Two parallel pegs, 88 mm apart, hold a robot arm's first joint away from the torso, and eight such pegs are needed a year. Each one stands on the floor of a slit socket, 15.52 mm in bore and 19.5 mm deep, which an M4 cross screw closes 11.5 mm from that floor; from the same datum, a stainless plate with a 16.2 mm hole reaches from 42 to 47 mm, and the peg must be fixed in it with nothing standing out behind. One peg may have to take the arm's whole bending moment of 27 N m.

Standard 304 tube, 16 mm with a 2 mm wall, fits the plate's hole and welds to it. At the socket's mouth, where it is milled to 15.5 mm, its section modulus is 234 mm³, so even the whole 27 N m gives 115 MPa, little more than half the yield of annealed stainless.

The peg is 45 mm long. It goes 3 mm into the plate and ends 2 mm short of the back, and the weld fills that recess without standing out.

Drawn tube is too rough in size for a close socket, and welding pulls two pegs out of line. So the first 20 mm are milled to 15.5 mm after welding, both pegs in one set-up. This leaves 0.02 mm of play, which the slit socket closes. A 4.1 mm hole right through, 11.5 mm from the end, lets the clamping screw pass, so the peg is pinned as well as gripped.

CAD program (CadQuery, mm):

```python
"""Shoulder peg."""

import cadquery as cq

TORSO_W = 288
SHOULDER_AT = (212, 15, 695)
TUBE = 16
TUBE_WALL = 2
TUBE_SEAT = 15.5
CHEEK_HALF = 40.5
SOCKET_FLOOR, CROSS_SCREW_AT, CROSS_HOLE = 21, 32.5, 4.1

PEG_L = SHOULDER_AT[0] - SOCKET_FLOOR - TORSO_W / 2 - 2  # each peg ends 2 short of the plate's back, where it is welded
SOCKET_HOLE = CROSS_SCREW_AT - SOCKET_FLOOR
SEAT_L = CHEEK_HALF - SOCKET_FLOOR + 0.5

tube = (
    cq.Workplane("XY")
    .circle(TUBE_SEAT / 2)
    .extrude(SEAT_L)
    .faces(">Z")
    .workplane()
    .circle(TUBE / 2)
    .extrude(PEG_L - SEAT_L)
    .faces(">Z")
    .workplane()
    .hole(TUBE - 2 * TUBE_WALL)
)
cross_hole = (
    cq.Workplane("YZ", origin=(0, 0, SOCKET_HOLE))
    .circle(CROSS_HOLE / 2)
    .extrude(TUBE / 2, both=True)
)

result = tube.cut(cross_hole)
```
